- Holds a wheel's gearmotor in the side of a mower's chassis and keeps water out round the shaft.
- Datum: the gearbox's face on the shaft axis, z outward.
- Gearbox: 37 mm across, pilot 18 × 2 mm, four M3 threads on a 31 mm circle, 12 mm shaft.
- To house on the shaft: a 6801 bearing (21 × 5 mm) and a 12 × 22 × 7 mm lip seal with a dust lip (type AS).
- Chassis: a tube end at z 0, 38.4 mm bore and about 44 mm outside, for a 39 × 2 O-ring; four 8.6 mm bosses at (±22, ±22) for 4.2 mm screws.
- Wheel hub: turns from z 22 outward.
- Loads: 4.5 N m peak; 42 N wheel load at z 44.5.
- Mud, clippings, hose jets. 60,000 a year.

Bearing, seal and gearbox must share one axis, so one moulding carries all three. PA6-GF30 is stiff enough for the seats.

The plate is 3 mm thick and 60 mm square. An 18.1 mm bore centres the gearbox. Outside it a boss holds the bearing on eight crush ribs, which take up moulding scatter, and then the seal, in a seat that is 0.16 mm under size at its inner end. The boss ends at z 16, 6 mm short of the hub.

Peak torque puts 4.5 / (4 × 0.0155) = 73 N on each gearbox screw, which is little for M3. Those holes lie inside the O-ring, so their screws must seal too. The O-ring's groove is 1.5 mm deep and squeezes it by a quarter.

A 15 mm skirt closes round the chassis bosses, and a collar round the boss keeps clippings off the gearbox screws. All of it draws along the shaft.

The collar ends at z 14, 2 mm short of the boss, so it does not cover the seal. Clippings can reach that through the 6 mm gap at the hub, and the seal's dust lip has to keep them out. Grass that winds on the bare shaft there must be cut away.

The model, in CadQuery:

```python
"""Drive flange. Carries gear motor, bearing and seal, and caps the seat in the chassis; z = 0 is the gearbox's face."""

import math
import cadquery as cq

DRAFT = 1.0
RIB_DRAFT = 0.5
SEAT_DRAFT = 0.6
ROOT_R = 0.8
LEAD_IN = 0.5
SEAL_PRESS = 0.08  # a shaft seal's seat is so much under size; its rubber case comes 0.2 over
CRUSH_RIBS, CRUSH, CRUSH_R, SEAT_PLAY = 8, 0.15, 1, 0.1  # ribs that stand so far into each bearing, in a bore that clears it
CLEAR = 4.8
GEAR_PCD = 31
FLANGE_W, FLANGE_SKIRT, FLANGE_T, FLANGE_SCREW = 60, 15, 3, 22


def tan(degrees):
    return math.tan(math.radians(degrees))


def polar(r, degrees):
    return r * math.cos(math.radians(degrees)), r * math.sin(math.radians(degrees))


def drafted(w, r, z0, z1, draft=DRAFT, inset=0):
    """A square block with round corners, drawn inset inside its width, that narrows by its draft from z0 to z1."""
    ends = [(z0, inset), (z1, inset + abs(z1 - z0) * tan(draft))]
    sketches = [
        cq.Sketch().rect(w - 2 * i, w - 2 * i).vertices().fillet(r - i).moved(cq.Location((0, 0, z)))
        for z, i in ends
    ]
    return cq.Workplane("XY").placeSketch(*sketches).loft(ruled=True)


def peg(d, z0, z1, at=(0, 0), draft=RIB_DRAFT):
    """A boss or a core pin: d across at z0, narrowing to z1."""
    h = abs(z1 - z0)
    cone = cq.Solid.makeCone(
        d / 2, d / 2 - h * tan(draft), h, cq.Vector(at[0], at[1], z0), cq.Vector(0, 0, z1 - z0)
    )
    return cq.Workplane(obj=cone)


def bore(d, z0, z1, at=(0, 0)):
    return cq.Workplane("XY", origin=(at[0], at[1], z0)).circle(d / 2).extrude(z1 - z0)


def lead_in(d, z, way):
    """The chamfer at the mouth of a bore that runs up (1) or down (-1) from z."""
    return peg(d + 2 * LEAD_IN, z, z + way * 2 * LEAD_IN, draft=45)


def ring(outer, inner, z0, z1, draft=RIB_DRAFT):
    """A round wall that thins from z0 to z1."""
    return peg(outer, z0, z1, draft=draft).cut(peg(inner, z0, z1, draft=-draft))


def bearing_seat(d, floor, mouth):
    """The core of a moulded seat: crush ribs grip the bearing, and the floor takes its thrust."""
    core = peg(d + SEAT_PLAY, floor, mouth, draft=-SEAT_DRAFT)
    for k in range(CRUSH_RIBS):
        core = core.cut(peg(2 * CRUSH_R, floor, mouth, polar(d / 2 - CRUSH + CRUSH_R, 360 / CRUSH_RIBS * (k + 0.5))))
    return core


t = FLANGE_T
flange = (
    drafted(FLANGE_W, 4, -FLANGE_SKIRT, t + 3, RIB_DRAFT)
    .cut(drafted(FLANGE_W, 4, -FLANGE_SKIRT, 0, RIB_DRAFT, 2.3))
    .cut(drafted(FLANGE_W, 4, t + 3, t, DRAFT, 2.2))
    .union(ring(42.6, 38.2, t - 1, 14, draft=DRAFT))  # dirt collar
    .union(peg(27.4, t - 1, 16, draft=DRAFT))  # boss
)

# roots of the walls, on both faces of the plate
flange = flange.edges(
    cq.selectors.BoxSelector((-FLANGE_W, -FLANGE_W, -0.1), (FLANGE_W, FLANGE_W, t + 0.1))
).fillet(ROOT_R)

# pilot of the gearbox, press seats for the 6801 bearing and the 12 x 22 seal, groove for the O-ring
flange = (
    flange.cut(bore(18.1, -1, t))
    .cut(bearing_seat(21, t, t + 5.5))
    .cut(peg(22 - 2 * SEAL_PRESS, t + 5.5, 16, draft=-SEAT_DRAFT))
    .cut(ring(43.6, 38.4, 0, 1.5, draft=DRAFT))
    .cut(lead_in(18.1, 0, 1))
    .cut(lead_in(20.7, t + 5.5, -1))
    .cut(lead_in(22, 16, -1))
)

# screws of the gearbox
for k in range(4):
    at = polar(GEAR_PCD / 2, 90 * k)
    flange = flange.cut(bore(3.4, -1, t, at)).cut(peg(6.2, t, 17, at, -DRAFT))

# screws of the flange
flange = flange.cut(
    cq.Workplane("XY", origin=(0, 0, -1))
    .rarray(2 * FLANGE_SCREW, 2 * FLANGE_SCREW, 2, 2)
    .circle(CLEAR / 2)
    .extrude(t + 2)
)

result = flange
```
